Under a palletizing robot's tool, one beam carries four suction chambers in a row at 210 mm pitch, each 155 mm wide. From the beam's centre, y runs along the row. Each chamber is held by M6 screws that come down from above at x = ±18, 52.5 mm to either side of its middle. Air fittings with 13 mm hexagons rise past the beam at x = ±37, y = ±181 and ±239. On top sits a flange with a 31.5 mm spigot, 4 mm long, and four M6 screws on a 50 mm circle at 45°. About 18 kg hangs along the length, doubled when the arm accelerates. Every gram counts against payload. The yearly number is 200.

All the screws fall near two lines: the chambers' at x = ±18, the flange's at ±17.7. So I put two solid ribs there, 10 mm wide, and leave the rest hollow with 2 mm walls. The ribs hold the flange's threads over the full 18 mm and take the clamping of the long screws without crushing.

That section is constant, which makes it an extrusion in 6063: 105 × 18 mm, sawn to 816 mm. Half the load on one side gives 18 N m at the middle, 36 when doubled, or 13 MPa where the milled seat leaves a section modulus of about 2,770 mm³. The ends sag about 0.3 mm at rest.

A seat of 31.6 mm diameter and 5 mm depth is milled for the spigot. Eight holes of 18 mm clear the fittings' hexagons, which are 15 mm across corners. They pass through the hollow parts and miss the ribs.

CAD program (build123d, mm):

```python
"""Gripper beam."""

import math
from collections import namedtuple
from functools import cache
from build123d import *

Z = Vector(0, 0, 1)
HIGH = (Align.CENTER, Align.CENTER, Align.MAX)
BOTH = (-1, 1)
ISO_PCD = 50
ISO_RECESS = 31.5
GRIP_BEAM_L, GRIP_BEAM_W, GRIP_BEAM_H, GRIP_BEAM_WALL = 816, 105, 18, 2
ZONES = 4
ZONE_PITCH = 210
CUP_ALONG = 52.5
POSTS = [(i * 18, j * CUP_ALONG) for i in BOTH for j in BOTH]
PORTS = [(i * 37, 76) for i in BOTH]
ZONE_PLACES = [Pos(0, (k - 1.5) * ZONE_PITCH) * Rot(0, 0, 180 * (k % 2)) for k in range(ZONES)]
Bore = namedtuple("Bore", "at way d depth pitch thread sink ream", defaults=(0, 0, 0, False))
PITCH = {3: 0.5, 4: 0.7, 5: 0.8, 6: 1, 8: 1.25, 10: 1.5, 12: 1.75, 16: 2}
CLEAR = {3: 3.4, 4: 4.5, 5: 5.5, 6: 6.6, 8: 9, 10: 11, 12: 13.5, 16: 17.5}
SUNK = 0.3  # a countersunk head lies this far under the face


def polar(r, angle, z=0):
    return Vector(r * math.cos(math.radians(angle)), r * math.sin(math.radians(angle)), z)


def circle_of(pcd, count, z=0, start=0):
    return [polar(pcd / 2, start + 360 * k / count, z) for k in range(count)]


def plain(points, way, d, wall, sink=0, ream=False):
    """Holes through a wall."""
    return [Bore(Vector(p), way, d, wall, sink=sink, ream=ream) for p in points]


def clear(points, way, m, wall, sunk=False):
    return plain(points, way, CLEAR[m], wall, sink=round(2.24 * m + 2 * SUNK, 1) if sunk else 0)


def tapped(points, way, m, wall, pitch=0):
    """Threads through a wall."""
    return [Bore(Vector(p), way, m, wall, pitch or PITCH[m], wall) for p in points]


def outline(points):
    """A face from corners (x, y) or (x, y, radius)."""
    corners, edges, ends = [Vector(*p[:2]) for p in points], [], []
    for k, (p, corner) in enumerate(zip(points, corners)):
        r = p[2] if len(p) > 2 else 0
        back, on = (corners[k - 1] - corner).normalized(), (corners[(k + 1) % len(points)] - corner).normalized()
        half = math.radians(back.get_angle(on)) / 2
        leg = r / math.tan(half) if r else 0
        ends.append((corner + back * leg, corner + on * leg))
        if r:
            edges.append(Edge.make_three_point_arc(ends[-1][0], corner + (back + on).normalized() * (r / math.sin(half) - r), ends[-1][1]))
    edges += [Edge.make_line(a[1], b[0]) for a, b in zip(ends, ends[1:] + ends[:1]) if (a[1] - b[0]).length > 1e-6]
    face = Face(Wire(edges))
    return face if face.normal_at().Z > 0 else -face


def rounded(points, r):
    return [(x, y, r) for x, y in points]


def box_of(x0, x1, y0, y1, r=0):
    return rounded([(x0, y0), (x1, y0), (x1, y1), (x0, y1)], r)


def slab(points, z, thickness, mode=Mode.ADD, plane=Plane.XY):
    extrude(plane.offset(z) * outline(points), amount=thickness, dir=plane.z_dir, mode=mode)


def tap_drill(bore):
    return round(round((bore.d - bore.pitch) * 10 + 0.01) / 10, 1)


def is_blind(bore):
    return 0 < bore.thread < bore.depth


@cache
def cutter(d, depth, core, thread, sink):
    mouth = [(sink / 2 + 1.5, -1.5), (d / 2, (sink - d) / 2)] if sink else [(d / 2, -1)]
    floor = [(d / 2, thread), (core / 2, thread), (core / 2, depth), (0, depth + 0.3 * core)] if core else [(d / 2, depth + 1), (0, depth + 1)]
    return Solid.revolve(Plane.XZ * outline([(0, mouth[0][1]), *mouth, *floor]), 360, Axis.Z)


def drill(bores):
    add([Plane(origin=b.at, z_dir=b.way) * cutter(b.d, b.depth, tap_drill(b) if is_blind(b) else 0, b.thread, b.sink) for b in bores], mode=Mode.SUBTRACT)


ISO_SCREWS = circle_of(ISO_PCD, 4, start=45)
GRIP_BEAM_VOIDS = [box_of(x0, x1, GRIP_BEAM_WALL - GRIP_BEAM_H, -GRIP_BEAM_WALL, 2)
                   for x0, x1 in ((GRIP_BEAM_WALL - GRIP_BEAM_W / 2, -23), (-13, 13), (23, GRIP_BEAM_W / 2 - GRIP_BEAM_WALL))]
GRIP_BEAM_OUTLINE = box_of(-GRIP_BEAM_W / 2, GRIP_BEAM_W / 2, -GRIP_BEAM_H, 0, 1.5)
ZONE_SCREWS = [(zone * Pos(*p)).position for zone in ZONE_PLACES for p in POSTS]
ZONE_PORTS = [(zone * Pos(*p)).position for zone in ZONE_PLACES for p in PORTS]
GRIP_BEAM_HOLES = [*tapped(ISO_SCREWS, -Z, 6, GRIP_BEAM_H), *clear(ZONE_SCREWS, -Z, 6, GRIP_BEAM_H), *plain(ZONE_PORTS, -Z, 18, GRIP_BEAM_H)]
GRIP_BEAM_SEAT = (ISO_RECESS + 0.1, 5)

with BuildPart() as beam:
    slab(GRIP_BEAM_OUTLINE, -GRIP_BEAM_L / 2, GRIP_BEAM_L, plane=Plane.XZ)
    for void in GRIP_BEAM_VOIDS:
        slab(void, -GRIP_BEAM_L / 2, GRIP_BEAM_L, Mode.SUBTRACT, Plane.XZ)
    Cylinder(GRIP_BEAM_SEAT[0] / 2, GRIP_BEAM_SEAT[1], align=HIGH, mode=Mode.SUBTRACT)
    drill(GRIP_BEAM_HOLES)

result = beam.part
```
